- Backs up a straight run of a small rubber track when a kerb or stair edge presses it inward.
- Datum: where the run leaves the large wheel, on the track's pitch line. x along the run, depth inward, mm.
- The track's guide rib is 8 wide and 9 deep; the driving teeth beside it are 8.5 deep.
- Two side plates, 31 apart, have edges 12 deep. They offer 6.2 mm holes for 6 mm pins at x 175 and 285, 20 deep. They begin at about x 155, and the arm between them lies at least 45 deep. To tension the track, the plates slide on this arm by up to 6 outward or 10 back, and take the small wheel and the skid along.
- Wheels: pitch radius 156 at x 0, and 78 at x 369.
- Load: 1,250 N anywhere on the run, with the rib sliding by at up to 1 m/s.
- Water and grit, no lubrication.
- Four per robot, 240 a year.

Rubber has to slide on it without grease, so the skid is acetal, milled from plate.

Its top lies 10.2 mm deep, 1.2 mm under the rib. It takes the load well before the teeth reach the plates, and it stays clear in normal running wherever the plates are slid to. At 9.3 mm deep it would touch the rib once they are slid out by 2 mm, and at 6 mm its end near the large wheel would stand 0.5 mm in the rib's way. As it is, that end then clears the rib by 0.35 mm. It is 12 mm wide against the rib's 8, so the rib can wander a little. The working face runs from x 112 to 296, and each end slopes down over 12 mm so that the rib isn't caught. Both ends stay clear of the wheels.

Two Ø14 bosses, 30.8 mm long, fill the gap between the plates and keep the skid in the middle without loose spacers. The pins press into them. Midway between the pins, 1,250 N gives 1,250 × 110 / 4 / 1,776 = 19 MPa in bending. The face's end near the large wheel, 63 mm beyond a pin, asks for more depth: with an underside only 29 mm deep, the load there would give 1,250 × 63 × 103 / 110 / 707 = 104 MPa on the inner side of that pin's boss, above acetal's yield of some 65 MPa. So the underside slopes from 19 mm deep at x 100 to 40 mm at x 160, stays 40 mm deep to x 230, and rises to 29 mm at x 300. That leaves a height of 29.8 mm beside the boss, a section modulus of 1,776 mm³ and 42 MPa, and stays clear of the arm, which lies at least 45 mm deep. Along the slope the stress is highest near x 149, at 1,250 × 37 / 1,347 = 34 MPa.

The model is in FreeCAD.

```python
"""Track skid. The flipper track's rib slides on it over a kerb or a stair's edge, so that the teeth stay off the plates.

y points outward from the pitch line, so depths are negative; z = 0 is halfway between the plates.
"""

import FreeCAD as App
import Part
from FreeCAD import Vector

RUN = 0.1
TIGHT = 0.06


def grid(xs, ys):
    return [(x, y) for x in xs for y in ys]


RIB_DEPTH = 9
BLOCK_IN = 308
BLOCK_OUT = 339
SKID_W = 12
SKID_TOP = -RIB_DEPTH - 1.2  # clear of the rib wherever the plates are slid to
SKID_PINS = grid((175, 285), [-20])
CROSS_PIN = 6

half = (BLOCK_OUT - BLOCK_IN) / 2 - RUN

# deepest round the pin near the large wheel, where it is bent the most
outline = [(100, -13), (100, -19), (160, -40), (230, -40), (300, -29), (308, -13), (296, SKID_TOP), (112, SKID_TOP)]
points = [Vector(x, y, -SKID_W / 2) for x, y in outline]
skid = Part.Face(Part.makePolygon(points + points[:1])).extrude(Vector(0, 0, SKID_W))
skid = skid.makeFillet(3, [e for e in skid.Edges if e.BoundBox.ZLength > SKID_W / 2])

bosses = [Part.makeCylinder(14 / 2, 2 * half, Vector(x, y, -half)) for x, y in SKID_PINS]
skid = skid.multiFuse(bosses).removeSplitter()

for x, y in SKID_PINS:
    skid = skid.cut(Part.makeCylinder((CROSS_PIN - TIGHT) / 2, 2 * half, Vector(x, y, -half)))

result = skid
Part.show(result)
```
